- Hangs one end of a track wheel's fixed axle from a frame tube on a seabed crawler. Datum: the axle's axis and the hanger's mid-plane.
- Axle: 55 mm. At two of the four places it must still slide at 6000 m and 2 °C, where polyethylene is 1% smaller, acetal 0.55% and titanium hardly at all. An M8 screw from below pins it in an 8.2 hole or slot.
- Frame tube: 65 mm, square to the axle, its axis 100 above. It has level 9 mm cross holes 50 ahead and 50 behind.
- At all four places the wheel's bush turns on the axle. Its 90 mm flange runs 43.5 from the mid-plane and takes the wheel's side thrust against the hanger.
- At two of the four places a pulley turns 45 from the mid-plane on the wheel's side.
- A 5 mm plate covers each end of the hanger round the tube. Its two M6 screws sit 38 above and 33 to one side of the tube's axis, and diagonally opposite. A jack screw presses the rear plate with up to 2.7 kN, 45 above the tube's axis.
- Load from the axle: 3.0 kN forward from the track, 2.8 kN upward. The drive belt pulls the axle back as hard as the jack screw presses.
- Four a year.

A solid block of polyethylene weighs nothing in the sea, doesn't corrode and keeps axle and tube apart. At four a year it is routed from thick plate: a round foot of 150 about the axle, rising to 155 above it.

It is 86 thick, which leaves 0.5 mm to the bush's flange and 2 mm to the pulley. For that reason the tube's bolts are countersunk on the wheel's side. The axle presses with 4100 / (55 × 86) = 0.9 MPa at most, as the belt's pull back is left out. The two bolts are the harder point: 1500 N each on about 165 mm² is 9 MPa. The jack screw adds nothing to this, as its push and the belt's pull on the axle cancel along the tube. But they act 145 apart and turn the hanger with 2.7 × 145 = 390 N m. The tube's bore has less play than the bolts and takes that with 6 × 390 000 / (65 × 150²) = 1.6 MPa.

The axle's bore is 55.8. At depth it closes to 55.24, so the axle still slides. The tube's bore is 65.4 and grips at depth, which does no harm, as the hanger is bolted there.

From below, a 9 mm hole runs 26 deep and then becomes an M8 thread up to the axle, about 21 long. M6 threads 18 deep hold the end plates.

The model, in OpenSCAD:

```openscad
// Drive hanger.

$fn = 96;

TUBE_D = 65;
TUBE_PLAY = 0.4;
TUBE_Z = 340;
WHEEL_D = 440;
BELT_T = 5;
LUG_H = 15;
AXLE_Z = WHEEL_D / 2 + BELT_T + LUG_H;
AXLE_D = 55;
AXLE_PLAY = 0.8;
HANGER_W = 150;
HANGER_T = 86;
HANGER_TOP = 155;
HANGER_BOLT = 50;
HANGER_PLATE_SCREW = [38, 33];
PITCH = 1;  // M6
CLEAR = 9;  // M8
CORNER_R = 6;
rise = TUBE_Z - AXLE_Z;
eps = 0.01;

// Down from the origin.
module drill(d, depth) {
    translate([0, 0, -depth])
        cylinder(d = d, h = depth + eps);
}

// A blind thread, with its core hole three pitches deeper.
module tap(d, depth) {
    drill(d, depth);
    drill(d - PITCH, depth + 3 * PITCH);
}

// For ISO 10642 screws.
module countersink(d, depth) {
    h = 0.62 * d;
    slope = (1.12 * d - d / 2) / h;
    drill(CLEAR, depth);
    translate([0, 0, -h])
        cylinder(r1 = d / 2, r2 = 1.12 * d + slope * eps, h = h + eps);
}

// For an M8 screw whose tip pins a tube: clear for its shank, then threaded through.
module pin_thread(plain, depth) {
    drill(CLEAR, plain);
    drill(8, depth);
}

module outline() {
    hull() {
        circle(d = HANGER_W, $fn = 192);
        for (k = [-1, 1])
            translate([k * (HANGER_W / 2 - CORNER_R), HANGER_TOP - CORNER_R])
                circle(r = CORNER_R);
    }
}

// Round the axle; the frame tube passes along X.
module hanger_block(play) {
    difference() {
        linear_extrude(height = HANGER_T, center = true)
            outline();
        translate([0, 0, HANGER_T / 2])
            drill(AXLE_D + AXLE_PLAY, HANGER_T + eps);
        translate([HANGER_W / 2, rise, 0])
            rotate([0, 90, 0])
                drill(TUBE_D + play, HANGER_W + eps);
        translate([0, -HANGER_W / 2, 0])
            rotate([90, 0, 0])
                pin_thread(26, HANGER_W / 2 - 15);
    }
}

// Both side faces, centred on the tube.
module hanger_faces() {
    for (a = [0, 180])
        translate([0, rise, 0])
            rotate([0, a, 0])
                translate([HANGER_W / 2, 0, 0])
                    rotate([90, 0, 90])
                        children();
}

difference() {
    hanger_block(TUBE_PLAY);
    for (k = [-1, 1])
        translate([k * HANGER_BOLT, rise, -HANGER_T / 2])
            rotate([180, 0, 0])
                countersink(8, HANGER_T + eps);
    hanger_faces()
        for (k = [-1, 1])
            translate([k * HANGER_PLATE_SCREW[0], k * HANGER_PLATE_SCREW[1], 0])
                tap(6, 18);
}
```
